Design the work surface of a robot cell, 2,500 x 1,400 mm. The robots, their stations and the guard stand on it. Positions are x, y from its middle.

- Below: a frame of 40 mm tube, with cross tubes at x -440, 0, 440 and 780, and M6 threads at x ±150 and ±1,080, y ±680, and at x -440, 440 and 780, y -100 and 330. Guard sills lie flat over the outer row.
- Two robot seats at (-253, 70) and (610, 190), each with four M10 screws on a 160 mm square and a 40 mm cable hole. Each arm puts up to 180 N m on its seat.
- Two gantry columns at (-990, 560) and (-375, 560), each with four M8 screws on 52 x 154 mm and a 32 mm cable hole.
- Other stations use M5 to M8 screws; their cables pass through 32 mm bushes.
- Indoors; 10 a year.

What decides this part is thread. Robots and most stations are screwed down from above, so the plate itself must hold their screws. I take 12 mm S235, which gives an M10 screw up to 1.2 diameters of thread and an M8 screw up to 1.5, with no nuts to reach from below.

At 180 N m each robot screw bears 180 / (2 x 0.16) = 563 N, which is little for M10. The frame has tubes to both sides of each seat, so the plate spans only short distances there.

The price is weight: 2.5 x 1.4 x 0.012 x 7,850 = 330 kg, so it is lowered by hoist.

The outline and the larger holes are laser-cut from one sheet; threads are drilled and tapped, then the plate is painted. Holes for the frame's M6 screws are countersunk, since the guard sills must lie flat over them. The corners have a 4 mm radius, like the frame's tube.

A bare plate could hold no robot or station, pass no cable and not be screwed to its frame, so the model cuts every hole: eight M10 threads and two 40 mm holes for the robots, eight M8 threads and two 32 mm holes for the gantry, 14 countersunk holes for the frame's M6 screws, and six M8 and two M5 threads for the guard. For all else there are six M8, 20 M6 and five M5 threads, 24 holes of 6.6 mm for M6 screws from below, 20 cable holes of 32 mm, and one of 40 mm that clears the bush in the paste station's base.

The model, in build123d:

```python
"""Deck."""

import functools
from collections import defaultdict
from build123d import *

LENGTH = 2500
DEPTH = 1400
DECK_THICK = 12
TUBE_CORNER = 4
DRILL_POINT = 0.3
TAP_DRILL = {5: 4.2, 6: 5, 8: 6.8, 10: 8.5}
M6_CLEAR, M6_SINK = 6.6, 13.44
CABLE_WAY, WIDE_WAY = 32, 40

# Where the holes are: x, y from the deck's middle
ROBOTS, COLUMNS = [(-253, 70), (610, 190)], [(-990, 560), (-375, 560)]
FRAME_SCREWS = [(x, y) for x in (-1080, -150, 150, 1080) for y in (-680, 680)] + [(x, y) for x in (-440, 440, 780) for y in (-100, 330)]
THREADS = {
    10: [(x + dx, y + dy) for x, y in ROBOTS for dx in (-80, 80) for dy in (-80, 80)],
    8: [
        *((x + dx, y + dy) for x, y in COLUMNS for dx in (-26, 26) for dy in (-77, 77)),
        (-700, -680), (0, -680), (700, -680), (-900, 680), (-480, 680), (1030, 680),  # guard sills
        (120, -630), (580, -630), (120, -506), (580, -506),  # screw presenters
        (872, 470), (1168, 470),  # paste station
    ],
    6: [
        (-1000, -448), (-1000, -172), (1000, -448), (1000, -172),  # pallet transfers
        (468, 516), (708, 516),  # screwdriver controllers
        *((x, y) for x in (-1060, -410, 260, 1030) for y in (-565, -85, 430)),  # hangers of the cable shelves, from below
        (-1110, -315), (-550, -315),  # hangers of the electrical backplate, from below
    ],
    5: [
        (-1230, -44), (1230, -44),  # gussets of the guard's end posts
        (-351, 335), (-205, 335), (512, 455), (658, 455),  # plug boxes behind the robots
        (-560, -470),  # earth lug, from below
    ],
}
FROM_BELOW = [
    *((x, y) for x in (-720, -501, 720) for y in (-460, -330)),  # front conveyor
    *((x, y) for x in (-720, 501, 720) for y in (-290, -160)),  # return conveyor
    *((side * x, y) for side in (-1, 1) for x, y in ((896, -467), (896, -153), (1110, -467), (1110, -153), (1175, -420), (1175, -200))),  # pallet transfers
]
CABLE_WAYS = [
    *COLUMNS,
    (-830, -625), (830, -625), (-1180, -30), (1180, -30), (-915, 632), (822, 545),  # guard and its doors
    (-900, -310), (900, -310),  # pallet transfers
    (-385, -470), (340, -470), (-280.5, -480), (490, -480), (660, -480), (-660, -140),  # pallet locators and gates
    (560, 632), (490, 632),  # screwdriver controllers and their vacuum
    (902, 232), (862, 232),  # paste station
    (-278, 335), (585, 455),  # plug boxes
]
WIDE_WAYS = [*ROBOTS, (1080, 360)]  # the last under the paste station
CUT = Mode.SUBTRACT


def block(x0, x1, y0, y1, z0, z1, mode=Mode.ADD, radius=0, about=Axis.Z):
    """A block between its six faces, with the edges along one axis rounded."""
    solid = Solid.make_box(x1 - x0, y1 - y0, z1 - z0, Plane((x0, y0, z0)))
    add(solid.fillet(radius, solid.edges().filter_by(about)) if radius else solid, mode=mode)


def outline(points, plane=Plane.XY):
    """A closed sketch through corners (u, v), or (u, v, radius) where the corner is rounded."""
    face = Face(Wire.make_polygon([p[:2] for p in points]))
    for u, v, radius in (p for p in points if len(p) == 3):
        face = face.fillet_2d(radius, [face.vertices().sort_by_distance((u, v, 0))[0]])
    return plane * face


def facing(at, z_dir, x_dir=None):
    return Plane(origin=at, x_dir=x_dir, z_dir=z_dir).location


def slab(wide, deep, z0, z1, mode=Mode.ADD, radius=0, x=0, y=0):
    block(x - wide / 2, x + wide / 2, y - deep / 2, y + deep / 2, z0, z1, mode, radius)


def plate(wide, deep, thick, radius=0):
    with BuildPart() as part:
        slab(wide, deep, 0, thick, radius=radius)
    return part.part


class Bore:
    """A hole enters at "at" and is d across to "depth"; a tapped one has "tap" and "thread" (its length), a countersunk one "sink"."""
    def __init__(self, at, along, d, depth, tap=0, thread=0, sink=0):
        self.at, self.along, self.d, self.depth = at, along, d, depth
        self.tap, self.thread, self.sink = tap, thread, sink


PIECES, BORES = {}, defaultdict(list)


def bore_solid(hole):
    r, top = hole.d / 2, (hole.tap or hole.d) / 2
    points = [(0, -1.2), (hole.sink / 2 + 1.2, -1.2), (top, hole.sink / 2 - top)] if hole.sink else [(0, 0), (top, 0)]
    points += [(top, hole.thread), (r, hole.thread)] if hole.tap else []
    points += [(r, hole.depth), (0, hole.depth + DRILL_POINT * hole.d)]
    return Solid.revolve(outline(points, Plane.XZ), 360, Axis.Z).moved(facing(hole.at, hole.along))


def piece(**facts):
    """Lists a piece under its function's name, and cuts the holes that BORES holds for it."""
    def listed(blank):
        name = blank.__name__.removeprefix("make_").replace("_", " ").capitalize()
        PIECES[name] = facts if "bought" in facts else {"folder": blank.__name__.removeprefix("make_"), **facts}

        @functools.cache
        @functools.wraps(blank)
        def drilled():
            with BuildPart() as part:
                add(blank())
                if BORES[name]:
                    add([bore_solid(hole) for hole in BORES[name]], mode=CUT)
            return part.part
        drilled.blank, drilled.name = functools.cache(blank), name
        return drilled
    return listed


@piece(material="mild steel S235", finish="#3a403f paint")
def make_deck():
    return plate(LENGTH, DEPTH, DECK_THICK, TUBE_CORNER)


def through(spots, d, **kind):
    """Asks for holes right through the deck, entering from its top."""
    BORES["Deck"] += [Bore((x, y, DECK_THICK), (0, 0, -1), d, DECK_THICK + 3, **kind) for x, y in spots]


through(FRAME_SCREWS, M6_CLEAR, sink=M6_SINK)
through(FROM_BELOW, M6_CLEAR)
through(CABLE_WAYS, CABLE_WAY)
through(WIDE_WAYS, WIDE_WAY)
for size, spots in THREADS.items():  # threads are drawn at their full diameter
    through(spots, TAP_DRILL[size], tap=size, thread=DECK_THICK + 1)

result = make_deck()
```
